Small lead screws open and close the clamping parts of a line robot. Each is turned by a worm gear motor whose own bearings must not feel the screw's thrust.

Heights from the motor's face:
- Motor's boss, round the shaft: 10 mm across, ending at 0.8 mm.
- Motor shaft: 6 mm, with a flat, ending at 14 mm.
- Screw end: 6 mm, with a flat, starting at about 15 mm; the screw's thread begins at 23 mm or just above.
- A ball bearing 10 x 15 x 4 sits in the housing from 4 to 8 mm. Its inner ring is 11.6 mm across at the face.
- Torque 0.18 N m; thrust toward the motor up to 250 N.
- The two shafts are joined after the bearing is in place, and must come apart for service.
- 80 a year.

One turned piece of 6061 can join the shafts and also carry the thrust. It is 22 mm long and 16 mm in diameter, with a 6.02 mm bore right through for both ends.

The lower 7 mm is a 10 mm journal, pressed into the bearing. Above it a short step of 11.4 mm stands on the inner ring and stays inside its 11.6 mm, so it can't rub on the seal or outer ring. The step's face is 23.5 mm², so 250 N presses on it with 11 MPa. The coupling's end hangs 1 mm above the motor's face, which leaves 0.2 mm over its boss, and the thrust goes to the housing.

Two M4 set screws press on the shafts' flats, one for each shaft, 7.2 mm apart and both from the same side. The wall there is 5 mm, enough for the thread.

CAD program (CadQuery, mm):

```python
"""Coupling. Joins a lead screw's 6 end (z = 0) and a worm motor's 6 shaft. Its shoulder stands on a ball bearing, which keeps the thrust off the motor."""

import cadquery as cq

LEAD_IN = 0.5
COUPLING = (16, 22)
SCREW_BEARING = (10, 15, 4)
COUPLING_SCREWS = (11.3, 18.5)

r, length, journal = COUPLING[0] / 2, COUPLING[1], SCREW_BEARING[0] / 2
coupling = (
    cq.Workplane("XZ")
    .polyline([(0, 0), (r, 0), (r, length - 7.5), (5.7, length - 7.5), (5.7, length - 7), (journal, length - 7), (journal, length - LEAD_IN), (journal - LEAD_IN, length), (0, length)])
    .close()
    .revolve(360, (0, 0), (0, 1))
)
coupling = (
    coupling.faces(">Z").workplane(origin=(0, 0, length)).hole(6.02)
    .faces(">Z").edges(cq.selectors.RadiusNthSelector(0)).chamfer(0.3)
)
screws = cq.Workplane("YZ").pushPoints([(0, length + 1 - z) for z in COUPLING_SCREWS]).circle(4 / 2).extrude(r)

result = coupling.cut(screws)
```
